An intermediate gear shaft for a servo gearhead. All positions are in mm behind the front bush's inner end.
- Bushes: bore 4, length 6; the front one ends at 0, the rear one begins at 22.9
- A loose thrust washer, 0.5 thick, lies against each bush
- Wheel to be carried: bore 8, width 6, placed at 15.9 to 21.9; it brings in the torque on a 14 mm pitch radius, from a pinion on the driven wheel's axis
- Wheel to be driven: 50 teeth, module 0.5, 20°, from 1 to 11, on centres of 17.5; it must turn at 1/2.5 of this shaft's speed
- 0.5 N m at stall, reversing; 500 rpm in normal running
- Grease all round; some end float is allowed
- 3,000 a year

The driven wheel's 50 teeth and the ratio of 2.5 set 20 teeth here, and cutting them on the shaft avoids a separate pinion. It is 42CrMo4, turned, hobbed and hardened. Tooth load is 0.5 N m / 5 mm = 100 N, friction included, or about 62 MPa at the roots over the 10 mm in mesh.

The teeth run on for 15.1 mm, and their ends form the carried wheel's shoulder. Its seat, 8.04 mm, lies below the 8.75 mm tooth roots, so the hob runs out freely. A knurl on the seat bites into the wheel and carries reversing torque without a key.

Both journals are ground to 3.97 mm, for 0.03 mm of play. Round undercuts let the grinding wheel run out and guard against quench cracks. At their 3.5 mm neck the worst bush load, about 66 N at 3.25 mm, gives 51 MPa. Length leaves 0.5 mm of end float.

The model, in FreeCAD:

```python
"""Layshaft.

z = 0 is its front end, 5.25 before the front bush's inner end when the end float is shared equally; z points to the rear.
CASE_L, CASE_HUB_END and the names that end in _AT count from the gear case's mounting face, 14.5 before that bush's inner end.
"""

import FreeCAD as App
import Part
from FreeCAD import Vector
from math import acos, cos, degrees, pi, radians, sin, sqrt, tan

EDGE = 0.3
RUNNING_PLAY = 0.03
CASE_L = 37
CASE_HUB_END = 14.5
GASKET_T = 0.5
GASKET_SQUEEZE = 0.08
PLATE_AT = CASE_L + GASKET_T - GASKET_SQUEEZE
BUSH = (4, 7, 6)
THRUST_WASHER = (4.1, 8, 0.5)
MODULE, PRESSURE_ANGLE, BACKLASH = 0.5, 20, 0.04
LAY_TEETH = 20
FIRST_FACE = 6
FIRST_BORE = 8
KNURL_GRIP = 0.04  # the knurls' crests stand 0.1 higher
END_FLOAT = 0.5
LAY_TEETH_AT = CASE_HUB_END + THRUST_WASHER[2] + END_FLOAT / 2
FIRST_WHEEL_AT = PLATE_AT - THRUST_WASHER[2] - END_FLOAT / 2 - EDGE - FIRST_FACE
LAY_FACE = FIRST_WHEEL_AT - LAY_TEETH_AT
LAY_JOURNAL, UNDERCUT_R, UNDERCUT_D = 6, 0.5, 3.5


def polar(radius, angle):
    return Vector(radius * cos(radians(angle)), radius * sin(radians(angle)), 0)


def tip_diameter(teeth):
    return MODULE * (teeth + 2)


def tooth_gap(teeth):
    """The gap between two involute teeth, centred on +x."""
    pressure = radians(PRESSURE_ANGLE)
    pitch_r = MODULE * teeth / 2
    base_r, root_r, out_r = pitch_r * cos(pressure), pitch_r - MODULE * 1.25, tip_diameter(teeth) / 2 + 0.05
    half_tooth = (MODULE * pi / 2 - BACKLASH) / (2 * pitch_r) + tan(pressure) - pressure

    def flank(r, side):
        roll = acos(min(base_r / r, 1))
        root_fillet = 0.2 * MODULE / r if r == root_r else 0
        return polar(r, side * degrees(pi / teeth - half_tooth + tan(roll) - roll - root_fillet))

    def flank_edge(side):
        curve = Part.BSplineCurve()
        curve.interpolate([flank(r, side) for r in radii])
        return curve.toShape()

    def arc_edge(r):
        return Part.Arc(flank(r, 1), Vector(r, 0, 0), flank(r, -1)).toShape()

    radii = [root_r + (out_r - root_r) * k / 5 for k in range(6)]
    return Part.Face(Part.Wire([flank_edge(1), arc_edge(out_r), flank_edge(-1), arc_edge(root_r)]))


LAY_SEAT = LAY_JOURNAL + LAY_FACE
LAY_SEAT_END = LAY_SEAT + FIRST_FACE + EDGE
LAY_END = LAY_SEAT_END + LAY_JOURNAL
LAY_UNDERCUTS = (LAY_JOURNAL - UNDERCUT_R, LAY_SEAT_END + UNDERCUT_R)

journal_r = (BUSH[0] - RUNNING_PLAY) / 2
tip_r = tip_diameter(LAY_TEETH) / 2
seat_r = (FIRST_BORE + KNURL_GRIP) / 2

# round undercuts at both shoulders, against quench cracks and for the grinding wheel to run out
undercut_centre_r = UNDERCUT_D / 2 + UNDERCUT_R
undercut_reach = sqrt(UNDERCUT_R**2 - (undercut_centre_r - journal_r) ** 2)
front_undercut = [
    Vector(journal_r, 0, LAY_UNDERCUTS[0] - undercut_reach),
    Vector(UNDERCUT_D / 2, 0, LAY_UNDERCUTS[0]),
    Vector(undercut_centre_r, 0, LAY_JOURNAL),
]
rear_undercut = [
    Vector(undercut_centre_r, 0, LAY_SEAT_END),
    Vector(UNDERCUT_D / 2, 0, LAY_UNDERCUTS[1]),
    Vector(journal_r, 0, LAY_UNDERCUTS[1] + undercut_reach),
]

toothed_part = Part.makePolygon([
    front_undercut[2],
    Vector(tip_r - EDGE, 0, LAY_JOURNAL),
    Vector(tip_r, 0, LAY_JOURNAL + EDGE),
    Vector(tip_r, 0, LAY_SEAT - EDGE),
    Vector(tip_r - EDGE, 0, LAY_SEAT),
    Vector(seat_r, 0, LAY_SEAT),
    Vector(seat_r, 0, LAY_SEAT_END - EDGE),
    Vector(seat_r - EDGE, 0, LAY_SEAT_END),
    rear_undercut[0],
])
journals = Part.makePolygon([
    rear_undercut[2],
    Vector(journal_r, 0, LAY_END - EDGE),
    Vector(journal_r - EDGE, 0, LAY_END),
    Vector(0, 0, LAY_END),
    Vector(0, 0, 0),
    Vector(journal_r - EDGE, 0, 0),
    Vector(journal_r, 0, EDGE),
    front_undercut[0],
])
profile = Part.Wire(
    [Part.Arc(*front_undercut).toShape()]
    + toothed_part.Edges
    + [Part.Arc(*rear_undercut).toShape()]
    + journals.Edges
)
shaft = Part.Face(profile).revolve(Vector(0, 0, 0), Vector(0, 0, 1), 360)

gap = tooth_gap(LAY_TEETH).translated(Vector(0, 0, LAY_JOURNAL)).extrude(Vector(0, 0, LAY_FACE))
gaps = [gap.rotated(Vector(0, 0, 0), Vector(0, 0, 1), (k + 0.5) * 360 / LAY_TEETH) for k in range(LAY_TEETH)]

result = shaft.cut(gaps).removeSplitter()
Part.show(result)
```
